- The push button and stem of an air valve that starts a solvent pump. A finger presses it down 3 mm and the air then holds it there; once the supply is cut and vented, a spring of 7 to 9 N returns it.
- Datum: top of the valve block, measured downwards.
- Bore: 6 mm, reamed, from 0 to 12 mm. Supply air enters it at 10 mm through a 2 mm hole. Below is a 5.4 mm throat, ending in a valve seat at 15.2 mm.
- Seal to the outside: one greased O-ring, 3.1 x 1.6 mm, which must never reach the air hole.
- Below the seat: a rubber washer, 10 x 4 x 1.5 mm, its underside at 16.5 mm at rest. It lies in a poppet with an M3 thread 5.5 mm deep.
- The button must not touch the block when pressed.
- Up to 7 bar; 1,000 a year.

Everything on this part is round and on one axis, so it is turned from brass bar. Stem, groove and thread come from one chucking and run true to each other; only the button's face is finished after parting off.

The stem is 5.9 mm in the 6 mm bore. Its O-ring groove is 3.3 mm at the root, leaving 1.35 mm for a 1.6 mm cord: a light squeeze, so the spring can return it. The groove's centre is 3.3 mm down at rest and 6.3 mm pressed, clear of the air hole.

Below, the stem necks to 4 mm to let air past. A 5 mm collar on the neck passes through the throat and clamps the rubber washer onto the poppet. The M3 stud is 5 mm long, and the neck's end seats on the poppet, so a hard push doesn't load the thread.

The button is 10 mm across, and its underside stands 4 mm above the block, leaving 1 mm when pressed.

CAD program (CadQuery, mm):

```python
"""Spool, drawn at rest. z runs upwards, and the top of the valve block is at z = 40."""

import cadquery as cq

BAR = (40, 30)
STROKE = 3
STEM_BORE = 6
NOSE_Z = 24.8
STEM_RING, GROOVE, GROOVE_D, BUTTON_D, BUTTON_Z = 36.7, 2.1, 3.3, 10, 51
BUTTON_CLEAR = 1  # at the end of the stroke the button's head is still this far above the block
WASHER = (10, 4, 1.5)
WASHER_SQUEEZE = 0.2
WASHER_Z = NOSE_Z + WASHER_SQUEEZE - WASHER[2]


def groove(d, root, z, width=GROOVE):
    return [(d, z - width / 2), (root, z - width / 2), (root, z + width / 2), (d, z + width / 2)]


STEM_D = STEM_BORE - 0.1
STEM_STUD = 5
NECK = WASHER[1]
SPOOL = [(2.3, WASHER_Z - STEM_STUD), (3, WASHER_Z - STEM_STUD + 0.35), (3, WASHER_Z - 1.1), (2.3, WASHER_Z - 1.1), (2.3, WASHER_Z), (NECK, WASHER_Z),
         (NECK, NOSE_Z), (5, NOSE_Z), (5, NOSE_Z + 0.6), (NECK, NOSE_Z + 0.6), (NECK, 34.5), (STEM_D, 34.5), *groove(STEM_D, GROOVE_D, STEM_RING),
         *[(d, BAR[0] + STROKE + BUTTON_CLEAR) for d in (STEM_D, BUTTON_D)], (BUTTON_D, BUTTON_Z - 0.25), (BUTTON_D - 0.5, BUTTON_Z)]  # a head wide enough for a finger


def revolved(outline):
    points = [(0, outline[0][1]), *[(d / 2, z) for d, z in outline], (0, outline[-1][1])]
    return cq.Workplane("XZ").polyline(points).close().revolve(360, (0, 0), (0, 1))


result = revolved(SPOOL)
```
